We need a hose connection for the gauge that shows when an air shower's main filter is clogged. One leads from the space before the filter, one from the space after it, both up through the same steel deck.

- Deck: horizontal, 1 mm mild steel, with an 8 mm hole for each connection. It is painted after the connections are in.
- Hose: soft silicone, 4 mm bore and 6 mm outside, leaving straight up from the deck's top.
- Pressure: 750 Pa at most. The gauge is a dead end, so no air flows.
- The joint with the deck must be airtight and permanent, as filtered and unfiltered air must not mix.
- Surroundings: closed bay, 10 to 35 C.
- Quantity: 400 a year.

At 750 Pa the air pushes the hose off with only 0.00075 N/mm² x 15.9 mm² = 0.012 N. A plain nipple therefore holds it, without barbs. It is 4.5 mm across, so the 4 mm hose has to stretch over it, and 12 mm long. Its end has a 0.4 mm chamfer to start the hose.

A 2.5 mm bore runs right through. It carries pressure but no flow, so it can be small, and it leaves the nipple a 1 mm wall.

Below the nipple a 12 mm collar sits on the deck and covers the 8 mm hole by 2 mm all round. A 7.8 mm spigot centres the piece in the hole and comes out 2 mm below the sheet. The tap is welded in, which makes the joint tight for good.

All this is round about one axis, so it is turned from 12 mm bar and parted off behind the spigot. In 304 the nipple can stay bare under the hose without rusting.

The part in CadQuery (millimetres):

```python
"""Pressure tap. A nipple for 4 mm hose, welded into the upper deck."""

import cadquery as cq

EDGE_BREAK = 0.4  # on small turned pieces
TAP_COLLAR, TAP_STEP, TAP_NIPPLE, TAP_H, TAP_BORE = 12, 3, 4.5, 15, 2.5
TAP_HOLE = 8
TAP_SPIGOT = TAP_HOLE - 0.2

tap = (
    cq.Workplane("XY", origin=(0, 0, -TAP_STEP))
    .circle(TAP_SPIGOT / 2)
    .extrude(TAP_STEP)
    .faces(">Z")
    .workplane()
    .circle(TAP_COLLAR / 2)
    .extrude(TAP_STEP)
    .faces(">Z")
    .workplane()
    .circle(TAP_NIPPLE / 2)
    .extrude(TAP_H - TAP_STEP)
    .faces(">Z")
    .edges()
    .chamfer(EDGE_BREAK)
    .faces(">Z")
    .workplane()
    .hole(TAP_BORE)
)

result = tap
```
